A breaker can hang under a pole's steelwork from a mild-steel channel on top. Two equal upright plates, front and rear, join that channel to the tank. 6,000 a year.

Origin midway between the plate's two bolts:
- M10 bolts at 57 mm to either side, in bosses on the tank; washers 20 mm across.
- The channel's underside is 104 mm above. It is 200 mm wide inside, with 4 mm bend radii and legs 27 mm deep. The plate stands inside it.
- The front plate carries a nameplate, 88 x 108 mm, centred 43 mm above the origin. Its four 2 mm rivets sit 39 mm to the sides and 49 mm up and down from its centre.
- Nuts of the front cover reach up to 25 mm below the origin and must stay accessible.
- With the line pulling on one side only, a bolt pulls down with up to 4.3 kN.
- Always outdoors.

The load lies in the plate's own plane, so flat 4 mm sheet will do. I use S235, laser-cut, welded to the mild-steel channel and hot-dip galvanised with it; the zinc then covers the welds too.

The shape widens from 152 mm at the foot to 197 mm at the top. There it fills the channel with 1.6 mm to spare at each side, for a long weld, and its 5 mm corners clear the 4 mm bends.

At a bolt the pressure is 4,300 / (10 x 4) = 108 MPa. Under each 11 mm hole 10.5 mm of steel remain, sheared with 4,300 / (2 x 10.5 x 4) = 51 MPa. The foot ends 16 mm below the bolts, above the cover's nuts.

Four rivet holes are drilled at 2.2 mm, as zinc of about 0.07 mm on the wall would close a tighter hole on the 2 mm rivets. The bath can still plug so small a hole, so a 2.1 mm drill clears the front plate's four after dipping. Both plates have them, so one piece serves front and rear.

The part in OpenSCAD (millimetres):

```openscad
// Hanger plate.

$fn = 96;

SIDES = [-1, 1];
CLEAR_10 = 11;  // ISO 273 clearance hole
HANGER_T = 4;
HANGER_HALF = 104;
HANGER_Z = 612;
HANGER_FOOT_Z = 488;
HANGER_FOOT_HALF = 76;
HANGER_BOLT_X = 57;
HANGER_BOLT_Z = 504;
NAMEPLATE_Z = 547;
RIVET_HOLE = 2.1;
NAMEPLATE_RIVETS = [for (a = SIDES, b = SIDES) [a * 39, b * 49]];
FOOT_R = 3;
TOP_R = 5;

top = HANGER_Z - HANGER_T - HANGER_BOLT_Z;
half = HANGER_HALF - HANGER_T - 0.5;
foot = HANGER_FOOT_Z - HANGER_BOLT_Z;
lean = atan((half - HANGER_FOOT_HALF) / (top - foot));  // of the sides, from upright
eps = 0.01;

// Arc of radius r about height y, tangent to the right-hand side.
function corner(y, r, from, to, steps = 24) =
    let (x = HANGER_FOOT_HALF + (y - foot) * tan(lean) - r / cos(lean))
    [for (i = [0 : steps])
        let (a = from + (to - from) * i / steps)
        [x + r * cos(a), y + r * sin(a)]];

module outline() {
    right = concat(
        corner(foot + FOOT_R, FOOT_R, -90, -lean),
        corner(top - TOP_R, TOP_R, -lean, 90)
    );
    left = [for (i = [len(right) - 1 : -1 : 0]) [-right[i][0], right[i][1]]];
    polygon(concat(right, left));
}

module holes(d, places) {
    for (p = places)
        translate([p[0], p[1], -eps])
            cylinder(d = d, h = HANGER_T + 2 * eps);
}

difference() {
    linear_extrude(height = HANGER_T) outline();
    holes(CLEAR_10, [for (s = SIDES) [s * HANGER_BOLT_X, 0]]);
    holes(RIVET_HOLE + 0.1,
          [for (p = NAMEPLATE_RIVETS) [p[0], p[1] + NAMEPLATE_Z - HANGER_BOLT_Z]]);
}
```
